Behind the upright of a milling tailstock, an M12 nut, 18 mm across flats, pulls with 16 kN over an open pocket 28 mm wide. This piece carries that force to the iron on both sides of the pocket, where the machined strip is 53 mm wide overall, and it slides along the strip whenever the height is reset. The bolt stands 27 mm out of the strip and the nut is 10.8 mm high; 600 pieces a year, in oil and splashes of cutting fluid.

This is a short beam more than a washer. A standard M12 washer, about 24 mm across, would drop into the 28 mm pocket.

At 48 mm across it stays within the 53 mm strip and rests on up to 9.5 mm of iron each side. Half the force, 8 kN, acts about 13 mm inside the middle of its support, which gives 104 N m across the diameter. With a 13 mm hole and 12 mm of thickness the section modulus is 35 × 12² / 6 = 840 mm³, so the stress is about 125 N/mm². C45 takes that without hardening. Washer and nut together use 22.8 mm of the 27 mm of bolt.

It is turned from bar, drilled, tumbled and blacked. The lower edge is broken by 0.5 mm so that it slides without scraping, and the upper edge has a 2 mm chamfer.

The model, in build123d:

```python
"""Clamp washer."""

from build123d import *

EDGE = 0.5
WASHER_D, WASHER_T, WASHER_HOLE = 48, 12, 13


def turned(profile):
    """A solid of revolution from (radius, z), listed along z."""
    with BuildPart() as part:
        with BuildSketch(Plane.XZ):
            Polygon((0, profile[0][1]), *profile, (0, profile[-1][1]), align=None)
        revolve(axis=Axis.Z)
    return part.part


WASHER_PROFILE = [(WASHER_D / 2 - EDGE, 0), (WASHER_D / 2, EDGE), (WASHER_D / 2, WASHER_T - 2), (WASHER_D / 2 - 2, WASHER_T)]

# Bridges the open pocket, and presses on the iron on both sides of it; z = 0 is the face on the strip
with BuildPart() as washer:
    add(turned(WASHER_PROFILE))
    Hole(WASHER_HOLE / 2)

result = washer.part
```
